A window cleaning robot clings by suction. This part closes its fan housing from above, carries the motor and passes the damp exhaust on to a duct. Datum: the fan's axis and the housing's top face, z = 0; mm.

- Housing: spiral, inner radius 38 at -42 degrees to 45.5 at 270, wall 1.8. From there it runs straight on along +x as the outlet, inside from y = -45.5 to -25.4, up to an end wall at x = 34.2 to 36. Four 2.9 screws lie 6.5 outside the spiral, at -15, 50, 130 and 205 degrees.
- Impeller: 72 across, its top at z = -1.2, 20,000 rpm.
- Motor: 36 across, face at z = 5.4, boss 10 across and 2 high, three M3 threads on a circle of 25. Screw heads are 2.4 high.
- Duct: stands at z = 2. Its inner wall rings the motor at radius 31.9 and bulges out to a corner at x = 31.9, y = -45.4. Two 2.2 screws at radius 38, 15 and 165 degrees, clamp lugs whose underside is at z = 12.4.
- The motor's can reaches 90 °C.

Heat picks the material. The motor's can may reach 90 °C, close to where ABS softens, and a motor at 20,000 rpm needs a stiff seat. Glass-filled nylon gives both and still moulds in one piece.

The base is a 2 mm plate with the housing's outline and four screw lugs. A lip 1 mm deep fits inside the spiral and centres the plate.

The motor can't stand on the plate itself. Its screw heads would then hang 2.4 mm below the plate, and the impeller is only 1.2 mm away. So the seat rises to z = 5.4 as a shallow cone, hollow underneath. The heads sit under its 2 mm top and end at z = 1, which leaves 2.2 mm to the impeller. The cone also stiffens the plate. A central hole of 10.1 mm fits the motor's boss.

An opening of about 14 x 18 mm beside the motor lets the exhaust up into the duct. A lip 1.5 mm high fits inside the duct's wall, and two bosses up to z = 12.4 take its screws.

The part in CadQuery (millimetres):

```python
"""Fan cover, drawn in its place in the robot: z = 0 is the window's glass, and the housing's top face is at z = 36.6."""

import math
import cadquery as cq

SIDE = 250
DRAFT = 0.6
BIG, SMALL = 2.9, 2.2  # thread-forming screws
CLEAR, BOSS = {BIG: 3.2, SMALL: 2.5}, {BIG: 6, SMALL: 4.8}
STIFF_PILOT = 1.9  # for the small screws in stiff plastics, here glass-filled nylon
PLATE = 2
VOLUTE_FROM = 38
VOLUTE_TO = 45.5
TONGUE_ANGLE = -42
OUTLET_X = 36
VOLUTE_Z = 36.6
FAN_SCREW_ANGLES, FAN_WALL = (-15, 50, 130, 205), 1.8
FAN_MOTOR_Z = 42
FAN_MOTOR_D = 36
FAN_PCD = 25
DUCT_D = 67
DUCT_Z = 51
DUCT_WALL = 1.6
DUCT_INLET = (13, DUCT_D / 2, -47, 0)
DUCT_SCREW_R = 38
DUCT_SCREW_ANGLES = (15, 165)
FAN_COVER_TOP = VOLUTE_Z + PLATE


def at_height(z):
    return cq.Workplane("XY", origin=(0, 0, z))


def polar(r, angle):
    return r * math.cos(math.radians(angle)), r * math.sin(math.radians(angle))


def volute_r(angle):
    return VOLUTE_FROM + (VOLUTE_TO - VOLUTE_FROM) * (angle - TONGUE_ANGLE) / (270 - TONGUE_ANGLE)


FAN_SCREWS = [polar(volute_r(a) + 6.5, a) for a in FAN_SCREW_ANGLES]


def volute(z, height, grow=0.0, past=0.0):
    """The spiral and its outlet along +x."""
    at = lambda a: polar(volute_r(a) + grow, a)
    step = (270 - TONGUE_ANGLE) / 6
    tongue = polar(VOLUTE_FROM, TONGUE_ANGLE)[1] + grow
    start = -math.degrees(math.asin(-tongue / (VOLUTE_FROM + grow)))
    body = (
        at_height(z)
        .moveTo(*at(start))
        .threePointArc(at(TONGUE_ANGLE + step), at(TONGUE_ANGLE + 2 * step))
        .threePointArc(at(TONGUE_ANGLE + 3 * step), at(TONGUE_ANGLE + 4 * step))
        .threePointArc(at(TONGUE_ANGLE + 5 * step), at(270))
        .lineTo(OUTLET_X + past, at(270)[1])
        .lineTo(OUTLET_X + past, at(start)[1])
        .close()
        .extrude(height)
    )
    if grow > 0:
        corner = cq.selectors.NearestToPointSelector((*at(start), z + height / 2))
        body = body.edges("|Z").edges(corner).fillet(1.5)
    return body


def fan_flange():
    flange = volute(VOLUTE_Z, PLATE, FAN_WALL)
    for a in FAN_SCREW_ANGLES:
        lug = (
            at_height(VOLUTE_Z)
            .transformed(rotate=(0, 0, a))
            .center(volute_r(a) + 2.5, 0)
            .slot2D(16, 8)
            .extrude(PLATE)
        )
        flange = flange.union(lug)
    return flange


DUCT_SCREWS = [polar(DUCT_SCREW_R, a) for a in DUCT_SCREW_ANGLES]


def duct_outline(z, height, inset):
    """The duct's sleeve round the motor with its inlet."""
    radius = DUCT_D / 2 - inset
    left, bottom = DUCT_INLET[0] + inset, DUCT_INLET[2] + inset
    return (
        at_height(z)
        .moveTo(radius, 0)
        .threePointArc((-radius, 0), (left, -math.sqrt(radius**2 - left**2)))
        .lineTo(left, bottom)
        .lineTo(radius, bottom)
        .close()
        .extrude(height)
        .edges("|Z").edges(">>Y[-2]").fillet(4 + inset)  # where the inlet leaves the sleeve
        .edges("|Z and <Y").fillet(4 - inset)
    )


r = FAN_MOTOR_D / 2
cover = fan_flange()

# locating lip
lip = (
    volute(VOLUTE_Z - 1, 1, -0.2)
    .cut(volute(VOLUTE_Z - 1, 1, -1.4, 3))
    .intersect(
        cq.Workplane("XY", origin=(OUTLET_X - 12 - SIDE, 0, VOLUTE_Z))
        .box(SIDE, 2 * SIDE, 10, centered=(False, True, True))
    )
)
cover = cover.union(lip)

# the motor's seat
cover = cover.union(
    at_height(FAN_COVER_TOP).circle(r + 2.5).extrude(FAN_MOTOR_Z - FAN_COVER_TOP, taper=10)
)
cover = cover.cut(
    at_height(VOLUTE_Z).circle(r + 0.5).extrude(FAN_MOTOR_Z - PLATE - VOLUTE_Z, taper=10)
)
cover = cover.cut(
    at_height(FAN_MOTOR_Z - PLATE)
    .circle(10.1 / 2)
    .polarArray(FAN_PCD / 2, 0, 360, 3)
    .circle(3.4 / 2)
    .extrude(PLATE)
)
cover = cover.cut(
    at_height(VOLUTE_Z).pushPoints(FAN_SCREWS).circle(CLEAR[BIG] / 2).extrude(PLATE)
)

# the outlet, and the duct's lip and bosses
x0, x1, y0, _ = DUCT_INLET
duct_lip = duct_outline(FAN_COVER_TOP, 1.5, DUCT_WALL + 0.1).cut(
    duct_outline(FAN_COVER_TOP, 1.5, DUCT_WALL + 1.3)
)
cover = cover.union(duct_lip)
cover = cover.cut(
    cq.Workplane("XY", origin=(x0 + 3.1, y0 + 3.1, VOLUTE_Z))
    .box(x1 - x0 - 6.2, 21 - 3.1, PLATE, centered=False)
    .edges("|Z")
    .fillet(2)
)

boss_tip = DUCT_Z - PLATE
boss_height = boss_tip - FAN_COVER_TOP
cover = cover.union(
    at_height(FAN_COVER_TOP)
    .pushPoints(DUCT_SCREWS)
    .circle((BOSS[SMALL] + boss_height / 50) / 2)
    .extrude(boss_height, taper=DRAFT)
)

# cored holes for thread-forming screws, with a lead-in
pilot_r, pilot_floor = STIFF_PILOT / 2, FAN_COVER_TOP + 2
pilot = (
    cq.Workplane("XZ")
    .polyline([
        (0, boss_tip),
        (pilot_r + 0.3, boss_tip),
        (pilot_r, boss_tip - 0.3),
        (pilot_r - (boss_tip - pilot_floor) / 100, pilot_floor),
        (0, pilot_floor),
    ])
    .close()
    .revolve(360, (0, 0, 0), (0, 1, 0))
)
for x, y in DUCT_SCREWS:
    cover = cover.cut(pilot.translate((x, y, 0)))

result = cover
```
